Each toy dinosaur has two glowing eyes, so 100,000 of these covers are needed a year. One sits on a flat face inside a ring 26.2 mm across and 1.4 mm high, and is glued there. A 3 mm LED in the middle stands 2.4 mm above that face. The cover should bulge like an eye, spread a teal light, and survive knocks when a child drops the toy.

The eye has to pass light and take knocks, which points to tinted polycarbonate rather than a more brittle clear plastic. Moulding gives the colour and the gloss in one step. But a clear dome that is glossy inside too does not spread the light: the LED would show as a bright dot. So the mould's core has a matt texture of about Ra 3 µm, which frosts the inside and leaves the outside glossy. Frost alone is not enough, because it lies only 1.9 mm over the LED: a usual 60° beam lights a patch of 3 + 2 × 1.9 × tan 30° = 5.2 mm there, in an eye of 26 mm. So the lighting's designer is asked for a wide-angle 3 mm LED with a hollowed top, which throws its light to the sides; it may stand no higher than 2.4 mm above the face. Whether the whole eye then glows is still open; a frosted sample over a lit LED must show it before the mould is made.

It is a hollow dome, 26 mm across, with 0.1 mm of play all round in its ring. The rim is 1.6 mm high, just above the ring, and the crown rises 4 mm more. With a wall of 1.3 mm the inside is 4.3 mm high, which leaves 1.9 mm over the LED. An even wall also avoids sink marks on the visible face.

The rim tapers by 0.1 mm toward the crown, so it leaves the mould easily. Its wide end goes into the ring first, so it is the play, not the taper, that lets it in. The gate sits on the rim, where ring and glue hide it.

The matt texture has no shape of its own, so the model below carries it as a note on the inside.

The part in CadQuery (millimetres):

```python
"""Eye lens."""

import cadquery as cq

EYE_LENS = 26
EYE_DOME = (1.6, 4)


def lens_form(d, high, crown, inset=0.0):
    r, edge, top = d / 2 - inset, high - 0.7 * inset, high + crown - inset
    sag = ((r - 0.1) ** 2 + (top - edge) ** 2) / (2 * (top - edge))
    return (
        cq.Workplane("XZ")
        .moveTo(0, top)
        .lineTo(0, 0)
        .lineTo(r, 0)
        .lineTo(r - 0.1, edge)
        .radiusArc((0, top), -sag)
        .close()
        .revolve(360, (0, 0), (0, 1))
    )


d = EYE_LENS
dome = EYE_DOME

lens = lens_form(d, *dome)
lens = lens.cut(lens_form(d, *dome, 1.3))  # the inside is matt, about Ra 3 µm, from the mould's core

result = lens
```
